This body joins the fixed parts of a hollow-shaft optical encoder. Datum: the front face of the front bearing's outer ring; distances to the rear in mm, angles seen from the rear.

- Two bearings, outside 32, width 7, with a 1.6 wave washer between them (50 N); outer rings bonded in.
- Glass disc, 55 diameter, from 19.5 to 21.
- Board, 72 diameter, 1.6 thick, front face at 23.3; M3 screws on a 64 circle at 45°, 135°, 225° and 330°.
- Spring plate's rear face at -3; M3 screws on the same circle at 45° and 225°.
- LED and lens at radius 23.5, 270°. Lens 6 diameter, edge 1.5; LED can 4.7, flange 5.4 and 0.5 thick; chip 0.5 behind the flange's rear face and 8.5 ahead of the lens's flat face.
- Dust cap's skirt, bore 75.8, overlaps the rear rim by 2.5.
- Room: 80 diameter.
- The disc-to-board distance is not adjusted. 5,000 a year.

Because nobody sets the disc's gap, the bearing shoulder and the board's seat must be true to each other. Both are bored in one chucking. The rest is an A380 die casting: a cup 76 mm across with a 3 mm floor and a boss in the middle.

The boss has a 32.03 mm bore, 16 mm long, for the 15.6 mm of bearings and washer. The extra 0.03 mm is room for the bond. A lip of 29 mm bore stops the front ring.

The board drops into a 72.3 mm recess and rests on a narrow ledge and four posts. The posts' uneven angles let all four screws in only one way. Turned by half, the board still takes the two at 45° and 225°, and the mistake shows at the other two. The posts pass the disc's edge with under a millimetre to spare. Two low pads at the front carry the spring plate.

LED and lens share one axis through a small boss. The LED enters from the front against a step and the lens sits in a 6.1 mm seat from the rear, so the casting fixes their focus. The outside tapers by 1°, and the cap's skirt clears it by 0.3 mm.

The part in CadQuery (millimetres):

```python
"""Encoder body.

z = 0 is the front of the floor, 1.5 mm ahead of the brief's datum, and z points to the rear.
HUB_X, BODY_X and BOARD_X count from the motor's mounting face.
"""

import math
import cadquery as cq

STOCK = 0.5  # on faces that are machined
PITCH = {3: 0.5, 4: 0.7, 5: 0.8}
TAP_DRILL = {3: 2.5, 4: 3.3, 5: 4.2}
SMALL_THREAD = 6.5
DRILL_POINT = 118
LEAD_IN = 0.5
ENCODER_BEARING = (20, 32, 7, 23.8, 3.5)
HUB_X = 234
HUB_BEARING_AT = 4.5
DISC_AT = 24
DISC_T = 1.5
TRACK_R = 23.5
SENSOR_SIZE, SENSOR_GAP = (7, 5, 1.6), 0.7
BODY_X, BODY_D, BODY_ROOM_D, BODY_FLOOR, BODY_BOSS_R, BODY_BOSS_H, BODY_LIP_D = 237, 76, 68, 3, 19, 17.5, 29
BODY_SEAT_D = ENCODER_BEARING[1] + 0.03  # room for the bond of the outer rings
BODY_SHOULDER = HUB_X + HUB_BEARING_AT - BODY_X
BODY_CIRCLE, BODY_POST_R, BODY_PAD = 64, 3.5, 1.5
FIXING_ANGLES, CAP_ANGLES = (45, 225), (135, 330)  # posts of spring plate and board, and of the cap: board and cap fit one way only
BOARD_X = HUB_X + DISC_AT + DISC_T + SENSOR_GAP + SENSOR_SIZE[2]
BOARD_AT = BOARD_X - BODY_X
BOARD_SEAT_D = 72.3
BOARD_T = 1.6
LENS_EDGE = 1.5
LENS_FOCUS = 8.5
LENS_SEAT_D = 6.1
LED_FLANGE = (5.4, 0.5)
LED_CHIP = 1
LENS_AT = BODY_BOSS_H - LENS_EDGE
LED_AT, LED_HOLE_D, LED_CBORE, LED_BOSS_R = LENS_AT - LENS_FOCUS - LED_CHIP, 4.8, 5.6, 5


def polar(radius, angle):
    return radius * math.cos(math.radians(angle)), radius * math.sin(math.radians(angle))


FIXING_HOLES, CAP_HOLES = [polar(BODY_CIRCLE / 2, a) for a in FIXING_ANGLES], [polar(BODY_CIRCLE / 2, a) for a in CAP_ANGLES]
BOARD_HOLES = FIXING_HOLES + CAP_HOLES
LED_PLACE = (0, -TRACK_R)


def turned(points):
    """A closed outline of (radius, z) points, revolved about z."""
    return cq.Workplane("XZ").polyline(points).close().revolve(360, (0, 0, 0), (0, 1, 0))


def disc(radius, at=(0, 0)):
    return cq.Sketch().push([at]).circle(radius).reset()


def drafted(outline, start, end, angle, nose=0):
    """The outline drawn from z = start to z = end, narrowing by the draft angle; nose rounds the far edge."""
    prism = cq.Workplane("XY").placeSketch(outline).extrude(abs(end - start), taper=angle)
    if nose:
        prism = prism.faces(">Z").edges().fillet(nose)
    if end < start:
        prism = prism.mirror("XY")
    return prism.translate((0, 0, start))


def drill_depth(size, thread):
    """The full diameter of a blind hole goes three pitches past its thread."""
    return round(thread + 3 * PITCH[size], 1)


def point_length(d):
    return d / 2 / math.tan(math.radians(DRILL_POINT / 2))


def tapped_hole(size, thread, way=-1):
    """A blind tapped hole that starts at z = 0 and runs down (way -1) or up (+1)."""
    r, deep = TAP_DRILL[size] / 2, drill_depth(size, thread)
    points = [(0, 0), (size / 2, 0), (size / 2, thread), (r, thread), (r, deep), (0, deep + point_length(2 * r))]
    return turned([(u, way * z) for u, z in points])


def body_room():
    return (
        cq.Sketch()
        .circle(BODY_ROOM_D / 2)
        .push(BOARD_HOLES)
        .circle(BODY_POST_R, mode="s")
        .reset()
        .clean()
        .vertices()
        .fillet(2.5)
        .reset()
    )


def body_boss():
    return (
        cq.Sketch()
        .circle(BODY_BOSS_R + 0.6)
        .push([LED_PLACE])
        .circle(LED_BOSS_R)
        .reset()
        .clean()
        .vertices()
        .fillet(2)
        .reset()
    )


BODY_H = BOARD_AT + BOARD_T
BODY_BOARD_SEAT = [(BOARD_SEAT_D / 2, BODY_H), (BOARD_SEAT_D / 2, BOARD_AT), (BODY_CIRCLE / 2 - 5, BOARD_AT)]
BODY_BEARING_SEAT = [(BODY_SEAT_D / 2 + LEAD_IN, BODY_BOSS_H), (BODY_SEAT_D / 2, BODY_BOSS_H - LEAD_IN), (BODY_SEAT_D / 2, BODY_SHOULDER), (BODY_LIP_D / 2, BODY_SHOULDER)]
BODY_TURNED = [(BODY_LIP_D / 2, -BODY_PAD), (BODY_D, -BODY_PAD), (BODY_D, BODY_H), *BODY_BOARD_SEAT, (BODY_CIRCLE / 2 - 5, BODY_BOSS_H), *BODY_BEARING_SEAT]


def encoder_body_casting():
    casting = (
        drafted(disc(BODY_D / 2), 0, BODY_H + STOCK, 1)
        .cut(drafted(body_room(), BODY_H + STOCK, BODY_FLOOR, 2, nose=1))
        .union(drafted(body_boss(), BODY_FLOOR, BODY_BOSS_H, 2.5))
    )
    boss_foot = casting.faces("|Z").faces(">Z[1]").val().innerWires()[0]
    casting = casting.newObject(boss_foot.Edges()).fillet(1)
    for place in FIXING_HOLES:
        casting = casting.union(drafted(disc(BODY_POST_R + 0.3, place), 0, -BODY_PAD, 10))
    cored_bore = turned([
        (0, 0), (BODY_LIP_D / 2 - 0.6, 0), (BODY_LIP_D / 2 - 0.4, BODY_SHOULDER + STOCK), (ENCODER_BEARING[1] / 2 - 0.9, BODY_SHOULDER + STOCK),
        (ENCODER_BEARING[1] / 2 - 0.3, BODY_BOSS_H), (0, BODY_BOSS_H)])
    return casting.cut(cored_bore)


body = encoder_body_casting().intersect(turned(BODY_TURNED))
for u, v in BOARD_HOLES:
    body = body.cut(tapped_hole(3, SMALL_THREAD).translate((u, v, BOARD_AT)))
for u, v in FIXING_HOLES:
    body = body.cut(tapped_hole(3, SMALL_THREAD, 1).translate((u, v, -BODY_PAD)))

led_hole = cq.Workplane("XY", origin=(*LED_PLACE, 0)).circle(LED_HOLE_D / 2).extrude(BODY_BOSS_H)
led_cbore = cq.Workplane("XY", origin=(*LED_PLACE, 0)).circle(LED_CBORE / 2).extrude(LED_AT + LED_FLANGE[1])
lens_seat = cq.Workplane("XY", origin=(*LED_PLACE, LENS_AT)).circle(LENS_SEAT_D / 2).extrude(LENS_EDGE)
body = body.cut(led_hole).cut(led_cbore).cut(lens_seat)

result = body
```
